Ten a year of the link between an upright post and the strips that hold a soft hand in a dish of hot water.

Datum is the post's axis, y toward the hand. The post stands on top with a 10 mm round shoulder. Below it projects a key of 5.88 x 7.88 mm, long side along y, corners R1.5, 1.7 mm high. An M4 screw with a 10 mm collar comes from below and must clamp the link, not the key.

Three M4 x 6 screws at y = 63, 38 and 18 pass down through a 1 mm strip, your part, and into threads in a 2 mm strip below. Both strips are 10 mm wide. The hand's wrist begins at y = 74, and the dish's curved floor leaves 6.5 mm behind the axis.

The hand and its load put 0.24 N m on the link at the post. It must not let the hand twist about the post.

A flat strip does this job: stainless 304, 10 x 2 mm, laser-cut. Two millimetres stands 0.3 mm proud of the 1.7 mm key, so the screw's collar clamps the strip. The M4 x 6 screws still pass right through the lower strip, since 1 + 2 + 2 = 5 mm.

The window for the key is 6 x 8 mm with R1.5 corners. It is cut small and milled to size, because its fit decides how far the hand can swing. Beside it 4 mm of steel is left. The section there is 4 x 2²/6 = 2.67 mm³, and 240 N mm gives 90 MPa, well below yield.

The front end stops at y = 68, 6 mm short of the wrist, and the tail reaches 5.5 mm behind the axis. The three screws stand in the ends of 4.5 mm slots. There are also two plain holes of the same width.

CAD program (CadQuery, mm):

```python
"""Arm. Here y = 0 is the wrist's edge, so the post's axis is at y = -74; z = 0 is the underside."""

import cadquery as cq

STRIP_W, HOLE = 10, 4.5
STRIP_T = 2
SCREWS_AT = (-11, -36, -56)  # each screw stands in the end of one of the arm's slots
POST_AT = -74
ARM_TAIL = POST_AT - 0.5
SHARED_CUTS = [(-28, -28), (SCREWS_AT[1], -39.5)]  # (from, to): centres of a slot's ends; a hole if they are the same
ARM_CUTS = [(SCREWS_AT[0], -17.5), *SHARED_CUTS, (-46, SCREWS_AT[2]), (-66.5, -66.5)]
KEY_W = 6
KEY_L = 8
KEY_R = 1.5


def strip(front, back, cuts):
    """A strip along y between the centres of its round ends, with its holes and slots."""
    body = (
        cq.Workplane("XY", origin=(0, (front + back) / 2, 0))
        .slot2D(front - back + STRIP_W, STRIP_W, 90)
        .extrude(STRIP_T)
    )
    for start, end in cuts:
        cutter = cq.Workplane("XY", origin=(0, (start + end) / 2, 0))
        if start == end:
            cutter = cutter.circle(HOLE / 2)
        else:
            cutter = cutter.slot2D(start - end + HOLE, HOLE, 90)
        body = body.cut(cutter.extrude(STRIP_T))
    return body


# The window for a key of the post
window = (
    cq.Workplane("XY", origin=(0, POST_AT, 0))
    .box(KEY_W, KEY_L, STRIP_T, centered=(True, True, False))
    .edges("|Z")
    .fillet(KEY_R)
)
arm = strip(SCREWS_AT[0], ARM_TAIL, ARM_CUTS).cut(window)

result = arm
```
